Inside the base joint of our robot arm, one part must close the motor space, hold the rotor shaft's rear bearing, and carry the brake and the electronics above. Zero is the joint's axis at the housing's shoulder; up is toward the brake.

- Housing: 135 bore below the shoulder, a recess 159.5 across above it, four M5 threads on a 147 circle from 20°.
- Windings: up to 134 across, ending 4 below zero. Three 2.8 mm leads rise side by side at a radius of 64, on the −x side.
- Bearing: 40 × 52 × 7, lower face 2.5 below zero. Its outer ring must slide, pushed by a wave washer 2 high that bears on the brake's steel face.
- Brake: 100 across, three M4 screws on an 89 circle from 90°, 5 N m.
- Electronics: four M4 standoffs on a 118 circle from 45°.

300 a year.

Bearing and washer set the thickness: 7 + 2 = 9 mm. The brake then closes the bearing's bore and holds the washer at its working height, with no lid or circlip.

What counts is that the bearing runs true to the motor. So the plate is turned from 6061, its bearing bore and its locating step both true to one axis. The step is 134.96 across and 2.5 deep in the housing's 135 bore. It ends 1.5 short of the windings. The bearing's bore is 52.02, loose enough for the outer ring to slide.

The rim is 157.5, enough to seat the M5 heads on their 147 circle. Brake and standoffs screw into M4 threads through the full 9 mm; 5 N m is little for them.

The leads pass by a slot 12 wide, open at the rim, so the plate can be lowered over leads that are already fixed to the motor. Side by side they take 9.

The part in CadQuery (millimetres):

```python
"""Shoulder brake plate. Its z counts from the reducer's seat, further down the joint: the brief's zero, the housing's shoulder, lies at z = 92."""

import math
import cadquery as cq

CLEAR = {3: 3.4, 4: 4.5, 5: 5.5, 6: 6.6, 8: 9, 10: 11, 12: 13.5, 16: 17.5}  # clearance holes, ISO 273
HEAD = {3: 5.5, 4: 7, 5: 8.5, 6: 10, 8: 13, 10: 16, 12: 18, 16: 24}  # socket cap screws, ISO 4762
FIT = 0.04  # play of a pilot in its bore
SEAT = 0.02
LEAD = 0.5  # lead-in chamfer
PILOT = 2.5  # depth of pilots and spigots inside a joint
PLATE_T = 9  # brake plate
POST_ANGLE = 45  # of the first of four posts under encoder plate and board

bearing = (40, 52, 7)
brake_pcd, brake_m = 89, 4
post_pcd, post_m = 118, 4

d, depth = 192, 42
motor_d, motor_rim, gap_d = 140, 3, 106
stack, coil = 32, 6.5
plate_pcd, plate_m = 147, 5

# places along the joint's axis, and the diameters that follow from its parts
rotor_z = depth + 5.5
stack_z = rotor_z + 2
stack_end = stack_z + stack
bearing_z = stack_end + coil + 1.5
coil_bore = motor_d - 2 * motor_rim + 1
plate_d = plate_pcd + HEAD[plate_m] + 2
outer = bearing[1] + SEAT


def polar(pcd, n, start=0.0):
    """Points evenly spaced round a circle."""
    return [(pcd / 2 * math.cos(a), pcd / 2 * math.sin(a)) for a in (math.radians(start + 360 * k / n) for k in range(n))]


# The slot for the motor's leads: where it ends, and its width
end, wide = -(gap_d / 2 + 4), 12

plate = (
    cq.Workplane("XY", origin=(0, 0, bearing_z))
    .circle((coil_bore - FIT) / 2)
    .extrude(PILOT)
    .faces(">Z").workplane()
    .circle(plate_d / 2)
    .extrude(PLATE_T - PILOT)
    .faces(">Z").workplane()
    .hole(outer)
    .faces("<Z or >Z").edges()
    .chamfer(LEAD)
)

plate = (
    plate.faces(">Z").workplane(origin=(0, 0, 0))
    .pushPoints([(end - d / 2, 0)])
    .slot2D(d + wide, wide)
    .cutThruAll()
)

plate = (
    plate.faces(">Z").workplane(origin=(0, 0, 0))
    .pushPoints(polar(plate_pcd, 4, 20)).hole(CLEAR[plate_m])
    .pushPoints(polar(post_pcd, 4, POST_ANGLE)).hole(post_m)
    .pushPoints(polar(brake_pcd, 3, 90)).hole(brake_m)
)

result = plate
```
